One double gear of a small drive must turn freely on the output's own spindle, 1.2 mm thick, at about 1,560 rpm while the spindle makes 129. Heights count from the top of the spindle's bearing collar, 3.3 mm across, on which the gear rests: an acetal pinion of 11 teeth, module 0.25, 3.46 mm across, drives it up to 1.1 mm; it drives an acetal wheel of 31 teeth, module 0.3, 9.78 mm across, at 1.2 to 3.5 mm; both are on an axis 5.85 mm away, and the driver turns at 5,100 rpm, the driven wheel at 403. Another wheel lies 0.7 mm below the collar's top, the output gear starts 3.9 mm above it, and torque reaches 14 N mm at stall. In assembly the gear goes in first and the spindle follows from above, so it must wait on centre; the yearly need is 40,000.

The speeds call for a wheel of 36 teeth and, above it, a pinion of 8. The wheel is 1.1 mm thick and 9.32 mm across. The pinion runs up to 0.1 mm below the output gear, so it covers the whole face of the wheel it drives.

Waiting on centre is solved in the underside: a tapered seat, 0.3 mm deep, drops over the collar. It holds the gear near its place until the spindle arrives, and a chamfer at the top of the 1.25 mm bore guides the spindle in.

With 8 teeth of module 0.3 there is only about 0.28 mm between bore and tooth root. The teeth carry 14 / 1.2 = 12 N at stall, so their roots are fully rounded. Nylon is tough and pairs well with the acetal on both sides. The part is injection moulded, gated in a dimple so that the scar stays clear of the wheel below.

CAD program (CadQuery, mm):

```python
"""Second gear. It turns on the output's spindle, which comes in from above. The top of the bearing collar lies at z = 17.3."""

import math
import cadquery as cq

BORE_LEAD = 0.1
SPINDLE_BORE = 1.25
PIN_BOSS_D = 3.3
COLLAR_SEAT_H, COLLAR_PLAY = 0.3, 0.15  # the second gear sits over its collar until the spindle goes in
STAGES = [(0.2, (10, 0.3, 2.54), (45, -0.8, 9.32)),
          (0.25, (11, 0.35, 3.46), (36, -0.59, 9.32)),
          (0.3, (8, 0.4, 3.22), (31, -0.54, 9.78)),
          (0.35, (8, 0.5, 3.78), (25, -0.41, 9.4))]
MIDDLE_X, FIRST_CENTRES = 5.85, 5.5  # from the output to the middle pin, and on to the motor
FIRST_ALLOWANCE = 0.04  # more room under the tips of the first mesh, whose pinion is fast on the motor and cannot give way
PRESSURE_ANGLE = 20
ROOT_CLEAR, PINION_ROOT, WHEEL_ROOT = 0.18, 0.45, 0.7  # under the mate's tips; height of the fully rounded roots; in modules
GEAR_Z = [(15.8, 16.6, 18.4), (17, 18.1, 21.1), (18.5, 20.8, 24.9)]  # underside, top of the wheel, top of the pinion
DIMPLES = [(2.9, 1.6, 0.3), (3.1, 1.6, 0.4), (2.7, 2, 0.5), (2.2, 2, 0.5)]  # each wheel's gate scar lies sunk in its underside: from the axis, across, deep


def polar(radius, angle):
    return radius * math.cos(angle), radius * math.sin(angle)


def level(z):
    return cq.Workplane("XY", origin=(0, 0, z))


def lead_in(x, z, d, way, size=BORE_LEAD):
    """The chamfer at the mouth of a bore that starts at (x, 0, z) and runs up (1) or down (-1)."""
    return cq.Solid.makeCone(d / 2 + size, d / 2, size, cq.Vector(x, 0, z), cq.Vector(0, 0, way))


def involute_teeth(z, stage, gear, mate, root_round):
    """A spur gear's outline at height z, with a tooth on +x; its roots clear the mate's tips."""
    module, (teeth, shift, tip_d) = STAGES[stage][0], gear
    alpha = math.radians(PRESSURE_ANGLE)
    base, tip = module * teeth / 2 * math.cos(alpha), tip_d / 2
    root = (MIDDLE_X if stage else FIRST_CENTRES - FIRST_ALLOWANCE) - mate[2] / 2 - ROOT_CLEAR * module
    thickness = math.pi / 2 + 2 * shift * math.tan(alpha)

    def half_angle(radius):
        roll = math.acos(min(base / radius, 1))
        return thickness / teeth + math.tan(alpha) - alpha - math.tan(roll) + roll

    foot = root + root_round * module
    start = max(base, foot)
    radii = [start + (tip - start) * (k / 4) ** 2 for k in range(5)]
    step = math.tau / teeth
    outline = level(z).moveTo(*polar(foot, -half_angle(foot)))
    for k in range(teeth):
        middle = k * step
        rising, falling = ([polar(r, middle + way * half_angle(r)) for r in radii] for way in (-1, 1))
        if foot < base:
            outline = outline.lineTo(*rising[0])
        outline = (
            outline.spline(rising[1:], includeCurrent=True)
            .threePointArc(polar(tip, middle), falling[-1])
            .spline(falling[-2::-1], includeCurrent=True)
        )
        if foot < base:
            outline = outline.lineTo(*polar(foot, middle + half_angle(foot)))
        outline = outline.threePointArc(polar(root, middle + step / 2), polar(foot, middle + step - half_angle(foot)))
    return outline.close()


def pinion_teeth(stage, z):
    _, pinion, wheel = STAGES[stage]
    return involute_teeth(z, stage, pinion, wheel, PINION_ROOT)


def wheel_teeth(stage, z):
    _, pinion, wheel = STAGES[stage]
    return involute_teeth(z, stage, wheel, pinion, WHEEL_ROOT)


def gate_dimple(stage, z):
    """The hollow round the gate in that stage's wheel, whose underside lies at z."""
    x, d, depth = DIMPLES[stage]
    return cq.Solid.makeCone(d / 2, d / 2 - depth / 3, depth, cq.Vector(x, 0, z))


low, step, top = GEAR_Z[1]
result = (
    wheel_teeth(1, low).extrude(step - low)
    .union(pinion_teeth(2, step).extrude(top - step))
    .faces(">Z").workplane(origin=(0, 0, 0)).hole(SPINDLE_BORE)
    .cut(gate_dimple(1, low))
    .cut(lead_in(0, low, PIN_BOSS_D + 2 * COLLAR_PLAY, 1, COLLAR_SEAT_H))  # seat for the collar
    .cut(lead_in(0, top, SPINDLE_BORE, -1))
)
```
